The user's finger presses a toaster's bread down by this knob, and lifts it for small slices. Distances are outward from the face of the shell.

- It sits for good on a 5 mm steel stem that comes out of an upright slot 8.5 mm wide. The stem widens between 4 and 6 mm to a knurled head, 7 mm across, that ends at 20.5 mm. The stem is joined to the steel lift, which has no earth lead and carries the bread between bare mains heaters.
- It travels 94 mm up and down close to the painted shell and must never rub on it.
- Loads: 60 N down when someone leans on it, about 5 N up.
- On assembly the stem is screwed into the lift by turning the knob, so it must not slip on the stem.
- It should feel solid, look like bright metal, and stay comfortable to touch next to a hot appliance.
- 200,000 a year.

Bright metal looks with a cooler touch point to chromed plastic. The knob is ABS, which plates well, and it is moulded straight over the stem's head. The plastic fills the knurl, so the knob cannot turn or pull off, and there is no glue or press fit to work loose.

A knob chromed all over, though, is not safe. Its chrome meets the steel stem at the inner end, so a heater strip that breaks and touches the lift makes the knob live in the user's hand. The chrome therefore stops 3 mm from the inner end, at the end of a bare neck. A tight rubber cap covers stem and neck during plating, and keeps the baths off the stem's thread. The neck is all but straight, since the cap would slip off a flared one, and the curve beyond it stops the cap's rim. With 3 mm along the neck and 1.9 mm across its end, 4.9 mm of bare plastic lies between chrome and steel; 230 V asks for 4 mm on a soiled surface. As the capped stem can't carry the plating current, the rack's contacts touch the curve beside the cap, where their marks face the shell.

It is 14 mm across and 23 mm long, and starts 1 mm off the shell. Its neck, next to the shell, is only 8.8 mm across. From there it swells in a curve to full width, 7 mm from its inner end, which keeps the finger's grip away from the paint.

About 3.5 mm of plastic surrounds the head, 2.9 mm at its inner end, and 3.5 mm covers its outer end. Spread over the head, 60 N presses on the plastic with only about 0.6 MPa.

The outer end has a 1.5 mm chamfer. The mould parts at the chamfer's edge, where the line is least seen, and the side tapers slightly toward the shell for release.

The model, in FreeCAD:

```python
"""Lever knob. Its z runs outward from its inner end, which lies 1 mm off the shell's face.
KNOB_X, STEM_X, STEM_HEAD_X and STEM_END count from the toaster's middle, 140 mm behind that face."""

import FreeCAD as App
import Part
from FreeCAD import Vector

KNOB_X = 141
KNOB_L = 23
KNOB_D = 14
KNOB_CHAMFER = 1.5
NECK_L = 3  # capped during plating; the chrome starts where the neck ends
STEM_D = 5
STEM_X = 112.5  # its shoulder
STEM_HEAD_D, STEM_HEAD_X, STEM_END = 7, 146, 160.5  # its head in the knob


def make_knob_stem():
    """The knob is moulded over its knurled head."""
    r, big, head, end = STEM_D / 2, STEM_HEAD_D / 2, STEM_HEAD_X - STEM_X, STEM_END - STEM_X
    section = [(0, 0), (r, 0), (r, head - 2), (big, head), (big, end - 0.4), (big - 0.4, end), (0, end), (0, 0)]
    wire = Part.makePolygon([Vector(x, 0, z) for x, z in section])
    return Part.Face(wire).revolve(Vector(0, 0, 0), Vector(0, 0, 1), 360)


def tangent_arc(start, tangent, end):
    """Arc from start to end that leaves start along tangent."""
    chord = end - start
    along = Vector(chord).normalize()
    to_middle = Vector(tangent).normalize() + along
    middle = start + to_middle * (chord.Length / 2 / to_middle.dot(along))
    return Part.Arc(start, middle, end).toShape()


r = KNOB_D / 2
rim = Vector(r, 0, KNOB_L - KNOB_CHAMFER)
grip_end = Vector(r - 0.15, 0, 7)
neck_end = Vector(4.45, 0, NECK_L)

outer = Part.makePolygon([
    Vector(0, 0, 0),
    Vector(0, 0, KNOB_L),
    Vector(r - KNOB_CHAMFER, 0, KNOB_L),
    rim,
    grip_end,
])
flare = tangent_arc(grip_end, grip_end - rim, neck_end)
neck = Part.makePolygon([neck_end, Vector(4.4, 0, 0), Vector(0, 0, 0)])

profile = Part.Face(Part.Wire(outer.Edges + [flare] + neck.Edges))
knob = profile.revolve(Vector(0, 0, 0), Vector(0, 0, 1), 360)
knob = knob.cut(make_knob_stem().translated(Vector(0, 0, STEM_X - KNOB_X)))

result = knob
Part.show(result)
```
